In a refrigerated centrifuge, liquid R290 at up to 25 bar flows from the condenser to a filter drier, and both of these stand still. The condenser's outlet socket faces up; from the centre of its mouth, the drier's mouth lies 105 mm to the right, 16 mm to the rear and 32 mm higher, and faces the front, and each socket has a 6.1 mm bore 8 mm deep. A lid lock fills the space from 22 mm in front of the outlet, the deck is 48 mm above it, and the yearly need is 3,000.

The tube leaves one socket upward and must enter the other from the front, so two bends are the least that will do. I use 6 mm copper tube, which bends cold and brazes into both sockets. With a 0.8 mm wall, 25 bar gives 2.5 × 4.4 / (2 × 0.8) = 6.9 MPa.

The line rises to the drier's height and crosses there. Both bends have a 22 mm radius, so one die serves.

The crossing runs slightly forward, to a corner 16 mm in front of the outlet. If it went straight across, the last leg would be 16 + 8 = 24 mm long, and the bend would use 22 of them. The remaining 2 mm could not fill an 8 mm socket. With the corner moved forward, 14 mm stay straight, and the line still keeps clear of the lock.

The part in build123d (millimetres):

```python
"""Liquid line, placed as in the machine: x to the right, y to the rear, z up.
The centre of the condenser outlet's mouth is at (-327, -160, 250)."""

from build123d import *

AXIS_Y = 18
LINE_D = 6
PIPE_WALL = 0.8
PIPE_BEND = 22
SOCKET_L = 8
COIL_Z = 150
COIL_PITCH = 44
COIL_TURNS = 3
RISER_Y = -70
PIPE_Z = COIL_Z + COIL_PITCH * COIL_TURNS
CONDENSER_AT = (-327, -55)
PORT_Y = 105
PORT_Z = 250
VALVE_AT = (-222, AXIS_Y + RISER_Y, PIPE_Z)  # middle of the expansion valve, which the drier feeds
VALVE_SEAT, DRIER_L = 12, 80
CUT = Mode.SUBTRACT
LIQUID_LINE = [*[(CONDENSER_AT[0], CONDENSER_AT[1] - PORT_Y, z) for z in (PORT_Z - SOCKET_L, PIPE_Z)],
               *[(VALVE_AT[0], VALVE_AT[1] - VALVE_SEAT - DRIER_L + y, PIPE_Z) for y in (-32, SOCKET_L)]]


def bent(corners):
    with BuildLine() as path:
        FilletPolyline(corners, radius=PIPE_BEND)
    return path.wire()


path = bent(LIQUID_LINE)
d = LINE_D
wall = PIPE_WALL

with BuildPart() as tube:
    with BuildSketch(Plane(path @ 0, z_dir=path % 0)):
        Circle(d / 2)
        if wall:
            Circle(d / 2 - wall, mode=CUT)
    sweep(path=path)

result = tube.part
```
